Two arches hold an antenna rail above a survey boat's hatch, and a hook on that rail lifts the boat, which pulls up to 460 N on one arch; 120 a year, for sun, salt spray and bare hands. From the middle of the arch at foot level, its feet stand on flat pads with M6 threads at ±350 across and ±51 lengthwise, and the rail's underside lies 274 up, on four M6 bolts at ±53 and ±38. An antenna connector 20 across hangs down through the middle, and the hatch lid must slide through lengthwise: 508 wide with its edge up to 137, and a narrower crown up to 177.

A single strip of 4 mm 5052 sheet, cut by laser and bent, needs no tool and no weld. Its legs lean in by 17 degrees from the wide feet to the top. Flanges 22 deep along legs and top make them channels, 136 wide, and the lid still passes with 8 on each side.

The flanges stop at the bends, so the bare sheet there, 118 x 4, is the weak place. Taken as fully clamped, 460 x 483 / 8 = 27,800 N mm over 315 mm³ gives 88 MPa, against 193 MPa yield.

Six holes of 85 take out about 0.36 kg, and give ties for leads something to pass through. A hole of 32 in the middle clears the connector.

Cut edges are brushed to a break of 0.3, for hands and leads and so that the powder coat holds on them.

CAD program (CadQuery, mm):

```python
"""Arch."""

import math
import cadquery as cq

SIDES = (1, -1)
M6_CLEAR = 6.6
ARCH_W = 136
ARCH_H, ARCH_TOP, LEAN = 274, 243, 17
SHEET, SHEET_R, CORNER_R = 4, 5, 6
EDGE_BREAK = 0.3  # on the cut edges of arches and rail, for hands, leads and the powder coat
WEB_W = ARCH_W - 2 * (SHEET + SHEET_R)
FLANGE, FLANGE_CHAMFER, FLANGE_GAP, FLANGE_END = 22, 12, 2, 38
FOOT_X, FOOT_EDGE, FOOT_PITCH = 350, 364, 102
EYE_D, LEG_EYES, TOP_EYE_X, LEAD_HOLE = 85, (70, 210), 150, 32
BOLT_X = 53
BOLT_PITCH = 76


def tan(degrees):
    return math.tan(math.radians(degrees))


# From the sheet's middle line to its upper face, at a bend's corner
MITRE = cq.Vector(SHEET / 2 * tan((90 - LEAN) / 2), 0, SHEET / 2)
SHOULDER = cq.Vector(ARCH_TOP, 0, ARCH_H) - MITRE
ANKLE = cq.Vector(SHOULDER.x + (ARCH_H - SHEET) * tan(LEAN), 0, SHEET / 2)
LEG_L = (ANKLE - SHOULDER).Length
SETBACK = (SHEET_R + SHEET / 2) * tan((90 - LEAN) / 2)


def cut_edges(part, selector):
    """Where the laser's cut meets either face of the sheet: the selected edges but those across its thickness."""
    return part.edges(selector).filter(lambda e: abs(e.Length() - SHEET) > 0.01)


def arch_flanges(length):
    """Both stiffening flanges of one straight of the arch, along X from 0, hanging under a web whose middle is z = 0."""
    outer, inner = ARCH_W / 2, ARCH_W / 2 - SHEET
    top, tip = SHEET / 2, SHEET / 2 - FLANGE
    flanges = (
        cq.Workplane("YZ")
        .polyline([
            (-outer, tip), (-inner, tip), (-inner, -top), (inner, -top),
            (inner, tip), (outer, tip), (outer, top), (-outer, top),
        ])
        .close()
        .extrude(length)
        .edges("|X").edges(">>Z[-2]").fillet(SHEET_R)
        .edges("|X and >Z").fillet(SHEET_R + SHEET)
        .edges("|Y and <Z").chamfer(FLANGE_CHAMFER)
    )
    return cut_edges(flanges, "(not |X) or <Z").chamfer(EDGE_BREAK).val()


def corner(point):
    """Selects the bend edge through a point of the arch's outline."""
    return cq.selectors.NearestToPointSelector(point.toTuple())


leg = cq.Location(SHOULDER, cq.Vector(0, 1, 0), 90 - LEAN)
start = SETBACK + FLANGE_GAP

upper_shoulder, lower_shoulder = SHOULDER + MITRE, SHOULDER - MITRE
upper_ankle, lower_ankle = ANKLE + MITRE, ANKLE - MITRE

# Half of the bent sheet
arch = (
    cq.Workplane("XZ", origin=(0, WEB_W / 2, 0))
    .polyline([
        (0, ARCH_H),
        (upper_shoulder.x, upper_shoulder.z),
        (upper_ankle.x, upper_ankle.z),
        (FOOT_EDGE, SHEET),
        (FOOT_EDGE, 0),
        (lower_ankle.x, lower_ankle.z),
        (lower_shoulder.x, lower_shoulder.z),
        (0, ARCH_H - SHEET),
    ])
    .close()
    .extrude(WEB_W)
    .edges(corner(upper_shoulder) + corner(lower_ankle)).fillet(SHEET_R + SHEET)
    .edges(corner(lower_shoulder) + corner(upper_ankle)).fillet(SHEET_R)
    .edges("|Z and >X").fillet(CORNER_R)
)
arch = cut_edges(arch, "(not |Y) or >X").chamfer(EDGE_BREAK)

# Flanges of the legs and the top
leg_flanges = arch_flanges(LEG_L - start - FLANGE_END).moved(
    leg * cq.Location(cq.Vector(start, 0, 0))
)
top_flanges = arch_flanges(2 * (SHOULDER.x - start)).moved(
    cq.Location(cq.Vector(start - SHOULDER.x, 0, SHOULDER.z))
)
arch = arch.union(leg_flanges).mirror("YZ", union=True).union(top_flanges)

# Eyes and holes
leg_eyes = (
    cq.Workplane(cq.Plane(leg))
    .workplane(offset=-SHEET)
    .pushPoints([(s, 0) for s in LEG_EYES])
    .circle(EYE_D / 2)
    .extrude(2 * SHEET)
)
foot_holes = (
    cq.Workplane("XY")
    .rarray(2 * FOOT_X, FOOT_PITCH, 2, 2)
    .circle(M6_CLEAR / 2)
    .extrude(SHEET)
)
top_holes = (
    cq.Workplane("XY", origin=(0, 0, ARCH_H))
    .circle(LEAD_HOLE / 2)
    .pushPoints([(s * TOP_EYE_X, 0) for s in SIDES])
    .circle(EYE_D / 2)
    .rarray(2 * BOLT_X, BOLT_PITCH, 2, 2)
    .circle(M6_CLEAR / 2)
    .extrude(-SHEET)
)
arch = (
    arch
    .cut(leg_eyes)
    .cut(leg_eyes.mirror("YZ"))
    .cut(foot_holes)
    .cut(top_holes)
    .edges().filter(lambda e: e.IsClosed()).chamfer(EDGE_BREAK)
)

result = arch
```
